- Middle step in the geared drive of a toy's wheel: it slows the motion by 3.6 on its way in and passes it on at 3.6 again.
- Runs on a fixed 2 mm steel pin, between two boss faces 5.9 mm apart. Heights count from the lower face.
- Driven by a nylon pinion: 10 teeth, module 0.5, 20°, profile shift +0.3, axis 11.5 mm away, at heights -0.35 to 2.85.
- Drives a nylon wheel: 36 teeth, shift -0.3, 18.7 mm across, axis 11.5 mm away, at heights 3.05 to 5.45.
- Housing: 10.1 mm radius round the pin.
- About 7 mN·m at 540 rpm; greased once, closed in.
- Two per robot, so 120,000 a year.

Both neighbours are nylon, so I choose acetal, which runs on nylon with little wear, and mould wheel and pinion as one piece.

The 11.5 mm centres and module 0.5 fix 46 teeth per pair, which gives a wheel of 36 and a pinion of 10. The wheel is 2.4 mm wide and stays within the driving pinion's length. The pinion is 3.2 mm long and overlaps the next wheel at both ends, so end play never costs tooth width. The total of 5.6 mm leaves 0.3 mm of float.

The pinion is the weak place. Shifting its profile outward by 0.3 of the module puts the root at 4.05 mm, which leaves 0.95 mm of wall over the 2.15 mm bore. Its teeth carry only 7 / 2.5 = 2.8 N. The bore runs 0.15 mm free on the pin and has a small chamfer to help it on.

The part in build123d (millimetres):

```python
"""Second gear. z = 0 is its underside, which floats 0 to 0.3 above the lower boss face."""

import math
from functools import cache
from build123d import *

MODULE, PRESSURE, SHIFT, BACKLASH = 0.5, 20, 0.3, 0.05
STAGES = [(10, 36), (10, 36), (10, 36), (12, 40)]  # pinion and wheel, from the motor on
PINION_TIP = 6.1  # tip diameter of a 10-tooth pinion, trimmed from 6.3
GEAR_Z = [10, 12.9, 15.8, 19.4]
GEAR_W = 2.4
GEAR_TOP = [15.6, 18.5, 22.1]
PIN_D = 2
RUN = 0.15
SLOT_R = 5.5
CUT = Mode.SUBTRACT
FOOT = (Align.CENTER, Align.CENTER, Align.MIN)
MIDDLE = [(0, 0)]


def slope(degrees):
    return math.tan(math.radians(degrees))


def polar(length, degrees, start=(0, 0)):
    return start[0] + length * math.cos(math.radians(degrees)), start[1] + length * math.sin(math.radians(degrees))


def posts(spots, z0, z1, d, degrees=0, mode=Mode.ADD):
    """Bosses, pins or holes: d across at z0, widening by the draft toward z1."""
    length = abs(z1 - z0)
    with Locations(*[Plane((x, y, z0), x_dir=(1, 0, 0), z_dir=(0, 0, z1 - z0)) for x, y in spots]):
        if degrees:
            Cone(d / 2, d / 2 + length * slope(degrees), length, align=FOOT, mode=mode)
        else:
            Cylinder(d / 2, length, align=FOOT, mode=mode)


def lead_in(spots, z, way, d, size=0.3):
    """Chamfers the mouths of holes that run from z along way."""
    posts(spots, z + way * size, z - way * size, d, 45, CUT)


@cache
def teeth(count, z):
    """Involute outline; pinions are shifted outward and wheels inward."""
    shift, angle = SHIFT if count < 17 else -SHIFT, math.radians(PRESSURE)
    pitch = MODULE * count / 2
    base, root, tip = pitch * math.cos(angle), pitch - MODULE * (1.25 - shift), pitch + MODULE * (1 + shift)
    tip = PINION_TIP / 2 if count == STAGES[0][0] else tip

    def flank(radius, side):
        roll = math.acos(min(base / radius, 1))
        half = (MODULE * (math.pi / 2 + 2 * shift * math.tan(angle)) - BACKLASH) / (2 * pitch) + math.tan(angle) - angle - math.tan(roll) + roll
        return polar(radius, side * math.degrees(half))

    with BuildLine() as tooth:
        for side in (-1, 1):
            Line(flank(root, side), flank(base, side))
            ThreePointArc(*[flank(radius, side) for radius in (base, (base + tip) / 2, tip)])
        Line(flank(tip, -1), flank(tip, 1))
        Line(flank(root, 1), Vector(flank(root, -1)).rotate(Axis.Z, 360 / count))
    with BuildSketch(Plane.XY.offset(z)) as outline:
        make_face([edge.rotate(Axis.Z, 360 * k / count) for k in range(count) for edge in tooth.edges()])
    return outline.sketch


k = 1
slots = 0

with BuildPart() as gear:
    extrude(teeth(STAGES[k][1], 0), GEAR_W)
    extrude(teeth(STAGES[k + 1][0], GEAR_W), GEAR_TOP[k] - GEAR_Z[k] - GEAR_W)
    posts(MIDDLE, 0, GEAR_TOP[k] - GEAR_Z[k], PIN_D + RUN, mode=CUT)
    lead_in(MIDDLE, 0, 1, PIN_D + RUN)
    if slots:
        with BuildSketch(), PolarLocations(SLOT_R, slots):
            SlotOverall(3, 2)
        extrude(amount=GEAR_W, mode=CUT)

result = gear.part
```
